Design the ring that shrouds one 76.2 mm propeller of a small quadcopter, guiding its air and keeping fingers out from the side. It stands on a flat arm 3 mm thick, and the blades turn about 20 mm above the arm's upper face with a tip gap of at most 2 mm. From the motor axis, x outboard, the arm has holes for 2.2 × 9.5 mm tapping screws on a 76 mm circle at 0°, 169° and 191°; it is 20.4 mm wide across the inboard pair and ends in a rounded 6 mm tip at x = 41. The ring must be centred before its screws are driven. Three 1.5 mm motor leads run inboard along the arm, and a foam bumper 25 mm high and 91 mm across is stretched round the ring and must strike first. Knocks reach 50 N at the rim; 12,000 are needed yearly.

Twelve thousand thin rings a year justify a mould, and PC-ABS is a tough plastic for a 1.1 mm wall; the 50 N knock is still to be tested. The bore is 78.4 mm at the exit and widens upward by 0.6° a side, so the core leaves upward and the tip gap at the blades is 1.3 mm.

The top turns outward in a 4 mm radius inlet lip, 88.5 mm across, which stays inside the foam's 91. The ring stands 30 mm above the arm, 31.2 mm in all with its lugs, leaving room for the foam below the lip.

Three tapered bosses inside the bore, merged with the wall to half its thickness, take 6.5 mm of screw. They are 8 mm high, well under the blades. Four lugs carry the wall 1.2 mm down beside the arm's ears and tip with 0.1 mm play a side, which centres the ring; their flanks open downward to find the arm. A notch 2.5 mm high between the inboard bosses passes the leads.

The model, in FreeCAD:

```python
"""Duct."""

import math
import FreeCAD as App
import Part
from FreeCAD import Vector

DIAGONAL, DIAGONAL_ANGLE, ARM_ANGLE = 163, 39, 29
MOTOR_X = DIAGONAL / 2 * math.cos(math.radians(DIAGONAL_ANGLE))
MOTOR_Y = DIAGONAL / 2 * math.sin(math.radians(DIAGONAL_ANGLE))
DUCT_BORE, DUCT_H, DUCT_DRAFT = 78.4, 30, 0.6
DUCT_WALL = 1.1
LIP_R, LIP_T, LIP_EDGE_R = 4, 1.6, 0.8
BOSS_CIRCLE, BOSS_D, BOSS_TOP_D, BOSS_H, BOSS_SPREAD = 76, 5.4, 4.4, 8, 11
BOSS_PILOT, BOSS_LEAD_IN, BOSS_BLEND, BOSS_EDGE_R = 1.75, 0.3, 0.3, 0.6
LUG_W, LUG_H, LUG_PLAY, LUG_LEAD_IN = 2, 1.2, 0.1, 25  # four lugs of the wall straddle the arm's ears and tip, and centre and clock the duct
LEADS_W, LEADS_H, LEADS_R = 6, 2.5, 1  # notch over the arm for a motor's three 1.5 mm leads
BOSS_ANGLES = (0, 180 - BOSS_SPREAD, 180 + BOSS_SPREAD)
BOSSES = [(BOSS_CIRCLE / 2 * math.cos(math.radians(a)), BOSS_CIRCLE / 2 * math.sin(math.radians(a))) for a in BOSS_ANGLES]
THROAT_R = DUCT_BORE / 2 + (DUCT_H - LIP_R) * math.tan(math.radians(DUCT_DRAFT))
RIM_R = THROAT_R + LIP_R + LIP_EDGE_R
ROOT_FRONT, ROOT_BACK = 33.5, 24
ROOT_HEEL = [(14.5, 19.6, 4), (10.5, ROOT_BACK, 2)]
ARM_ROOT = [*ROOT_HEEL, (0, ROOT_BACK, 0.5), (0, ROOT_FRONT, 0.5), (11, ROOT_FRONT, 6), (15.5, 31.8, 5)]  # the arm's inboard end, in the frame's coordinates
ARM_SIDE = [(-42, 5.5, 3), (-39.1, 10.2, 2.9), (-34.3, 10.2, 2.9), (-34.3, 4.4, 1.5), (-13.5, 4.1, 10), (0, 10.6, 20), (13.5, 3.5, 10), (41, 3, 2.8)]


def profile(corners):
    """A flat shape from its corners, each with its radius."""
    points = [Vector(x, y, 0) for x, y, r in corners]
    arcs = []
    for i, corner in enumerate(points):
        r = corners[i][2]
        to_last = (points[i - 1] - corner).normalize()
        to_next = (points[(i + 1) % len(points)] - corner).normalize()
        half = to_last.getAngle(to_next) / 2
        inward = (to_last + to_next).normalize()
        tangent = r / math.tan(half)
        arcs.append((corner + to_last * tangent, corner + inward * (r / math.sin(half) - r), corner + to_next * tangent))
    edges = []
    for i, (start, middle, end) in enumerate(arcs):
        edges.append(Part.LineSegment(arcs[i - 1][2], start).toShape())
        if corners[i][2]:
            edges.append(Part.Arc(start, middle, end).toShape())
    return Part.Face(Part.Wire(edges))


def symmetric(half):
    return half + [(-x, y, r) for x, y, r in half[::-1] if x]


def on_arm(x, y, *radius):
    """A place of the frame in the coordinates of the front right arm."""
    place = App.Rotation(Vector(0, 0, 1), -ARM_ANGLE).multVec(Vector(x - MOTOR_X, y - MOTOR_Y, 0))
    return (place.x, place.y, *radius)


ARM_OUTLINE = [*ARM_SIDE, *[(u, -v, r) for u, v, r in ARM_SIDE[::-1]], *[on_arm(*corner) for corner in ARM_ROOT]]


def duct_bosses():
    """Three cones with rounded tops, sunk half-way into the wall."""
    bosses = []
    core = Part.makeCylinder((DUCT_BORE + DUCT_WALL) / 2, BOSS_H)
    for x, y in BOSSES:
        boss = Part.makeCone(BOSS_D / 2, BOSS_TOP_D / 2, BOSS_H, Vector(x, y, 0))
        top = [e for e in boss.Edges if e.CenterOfMass.z > BOSS_H - 0.01]
        bosses.append(boss.makeFillet(BOSS_EDGE_R, top).common(core))
    return bosses


def duct_lugs():
    """The wall, carried on down on both sides of the arm; the flanks that face the arm open out downward."""
    down = Vector(0, 0, -LUG_H)
    ring = Part.makeCylinder(DUCT_BORE / 2 + DUCT_WALL, LUG_H, down).cut(Part.makeCylinder(DUCT_BORE / 2, LUG_H, down))
    arm = profile(ARM_OUTLINE)
    lugs = ring.common(arm.makeOffset2D(LUG_PLAY + LUG_W).extrude(down))
    upper = arm.makeOffset2D(LUG_PLAY)
    lower = upper.makeOffset2D(LUG_H * math.tan(math.radians(LUG_LEAD_IN))).translated(down)
    return lugs.cut(Part.makeLoft([upper.Wires[0], lower.Wires[0]], True, True))


def leads_notch():
    notch = profile(symmetric([(LEADS_W / 2, LEADS_H, LEADS_R), (LEADS_W / 2 + LEADS_R / 2, 0, 0)]))
    notch.Placement = App.Placement(Vector(-BOSS_CIRCLE / 2, 0, 0), App.Rotation(Vector(1, 1, 1), 120))
    return notch.extrude(Vector(BOSS_CIRCLE / 2 - RIM_R, 0, 0))


def on_bore(edge):
    """Whether an edge runs along the bore, where a boss meets it."""
    middle = edge.valueAt((edge.FirstParameter + edge.LastParameter) / 2)
    bore_r = exit_r + middle.z * math.tan(math.radians(DUCT_DRAFT))
    return BOSS_BLEND < middle.z < BOSS_H + 0.01 and abs(math.hypot(middle.x, middle.y) - bore_r) < 0.01


def at(r, z):
    return Vector(0, r, z)


def line(start, end):
    return Part.LineSegment(start, end).toShape()


def lip_arc(r, z, radius, angle):
    """A quarter circle about (r, z), with its middle at the angle."""
    first, middle, last = [math.radians(angle + turn) for turn in (45, 0, -45)]
    return Part.Arc(*[at(r + radius * math.cos(a), z + radius * math.sin(a)) for a in (first, middle, last)]).toShape()


exit_r, throat_z, under_z = DUCT_BORE / 2, DUCT_H - LIP_R, DUCT_H - LIP_T
crest_r, under_r = THROAT_R + LIP_R, LIP_R - LIP_T
section = Part.Wire([
    line(at(THROAT_R + DUCT_WALL, throat_z), at(exit_r + DUCT_WALL, 0)),
    line(at(exit_r + DUCT_WALL, 0), at(exit_r, 0)),
    line(at(exit_r, 0), at(THROAT_R, throat_z)),
    lip_arc(crest_r, throat_z, LIP_R, 135),
    lip_arc(crest_r, DUCT_H - LIP_EDGE_R, LIP_EDGE_R, 45),
    line(at(RIM_R, DUCT_H - LIP_EDGE_R), at(RIM_R, under_z)),
    line(at(RIM_R, under_z), at(THROAT_R + DUCT_WALL + under_r, under_z)),
    lip_arc(THROAT_R + DUCT_WALL + under_r, throat_z, under_r, 135),
])
duct = Part.Face(section).revolve(Vector(0, 0, 0), Vector(0, 0, 1), 360)
duct = duct.fuse(duct_bosses()).removeSplitter()
duct = duct.makeFillet(BOSS_BLEND, [e for e in duct.Edges if on_bore(e)])
duct = duct.fuse(duct_lugs()).removeSplitter()
duct = duct.cut(leads_notch())
for x, y in BOSSES:
    duct = duct.cut(Part.makeCylinder(BOSS_PILOT / 2, BOSS_H, Vector(x, y, 0)))
    duct = duct.cut(Part.makeCone(BOSS_PILOT / 2 + BOSS_LEAD_IN, BOSS_PILOT / 2, BOSS_LEAD_IN, Vector(x, y, 0)))

result = duct.removeSplitter()
Part.show(result)
```
